Joins a cross rail to a leg tube in a drone's landing gear. Datum: leg axis, z along the rail.

1. Leg: 25 mm tube of heat-treated 6061 aluminium, as is the rail, with a 3.1 mm hole facing the rail, for a locating pin.
2. A clamp half on the leg's far side has two 4.5 mm holes, 17.5 mm either side of the leg's axis, with M4 screws coming through. Its face stops 0.5 mm short of the axis.
3. Rail: 20 mm outside, 17 mm inside, square to the leg. Its end is 15.5 mm from the leg's axis, and a 3 mm cross hole, parallel to the leg, lies 10 mm from that end.
4. Loads in a hard landing: 470 N along the rail and 200 N along the leg.
5. The joint must not slip or turn.
6. 800 a year; wet grass and dirt.

Two tubes meet at right angles and neither may be welded, as heat would soften them. I mill the joint from 6061 in two set-ups, the rail's socket in the first.

On the leg side it is half a clamp, 26 mm along the leg and 46 mm across, with a 25 mm groove. Its face stops 0.5 mm short of the leg's axis, so a 1 mm gap stays open and the screws squeeze the tube. They run into two M4 threads.

A 3 mm pin through the middle enters the leg's hole, so position and angle don't depend on friction.

On the rail side a 25 mm boss, 20 mm long, has a 20.3 mm socket for a bonded fit. Spread over the 1,257 mm² of bond, 470 N is under 0.4 MPa. A cross pin at the boss's mid-length holds if the glue fails. The rail bottoms in the socket, which sets the gear's width.

The part in FreeCAD (millimetres):

```python
"""Rail end."""

import FreeCAD as App
import Part
from FreeCAD import Vector

LEAD_IN = 0.5
BOND = 0.3
SPRING_PIN = 3
HOOP_D = 25
SKID_D = 20
CLAMP_GAP, CLAMP_ACROSS, CLAMP_W, CLAMP_T, CLAMP_SCREW, CLAMP_CORNER = 1, 46, 26, 15, 17.5, 4
RAIL_BOSS_D, RAIL_BOSS_L = 25, 20


def signs(count=2):
    return [(a, b) for a in (-1, 1) for b in (-1, 1)] if count == 2 else (-1, 1)


def saddle(width, thick):
    """Half of a clamp on the leg: the tube lies along x, the screws along z."""
    half = Part.makeBox(width, CLAMP_ACROSS, thick, Vector(-width / 2, -CLAMP_ACROSS / 2, CLAMP_GAP / 2))
    corners = [e for e in half.Edges if e.BoundBox.ZLength > thick / 2]
    half = half.makeFillet(CLAMP_CORNER, corners)
    tube = Part.makeCylinder(HOOP_D / 2, 2 * width, Vector(-width, 0, 0), Vector(1, 0, 0))
    return half.cut(tube)


CLAMP_SCREWS = [(0, side * CLAMP_SCREW) for side in signs(1)]
CLAMP_BACK = CLAMP_GAP / 2 + CLAMP_T
RAIL_TOP = CLAMP_BACK + RAIL_BOSS_L

end = saddle(CLAMP_W, CLAMP_T)
end = end.fuse(Part.makeCylinder(RAIL_BOSS_D / 2, RAIL_BOSS_L, Vector(0, 0, CLAMP_BACK))).removeSplitter()

bore_r = (SKID_D + BOND) / 2
end = end.cut(Part.makeCylinder(bore_r, RAIL_BOSS_L, Vector(0, 0, CLAMP_BACK)))
end = end.cut(Part.makeCone(bore_r, bore_r + LEAD_IN, LEAD_IN, Vector(0, 0, RAIL_TOP - LEAD_IN)))

for x, y in CLAMP_SCREWS:
    end = end.cut(Part.makeCylinder(4 / 2, RAIL_TOP, Vector(x, y, 0)))

# pins into the leg and through the rail
end = end.cut(Part.makeCylinder(SPRING_PIN / 2, RAIL_TOP))
end = end.cut(Part.makeCylinder(SPRING_PIN / 2, 2 * RAIL_BOSS_D,
                                Vector(-RAIL_BOSS_D, 0, CLAMP_BACK + RAIL_BOSS_L / 2), Vector(1, 0, 0)))

result = end.removeSplitter()
Part.show(result)
```
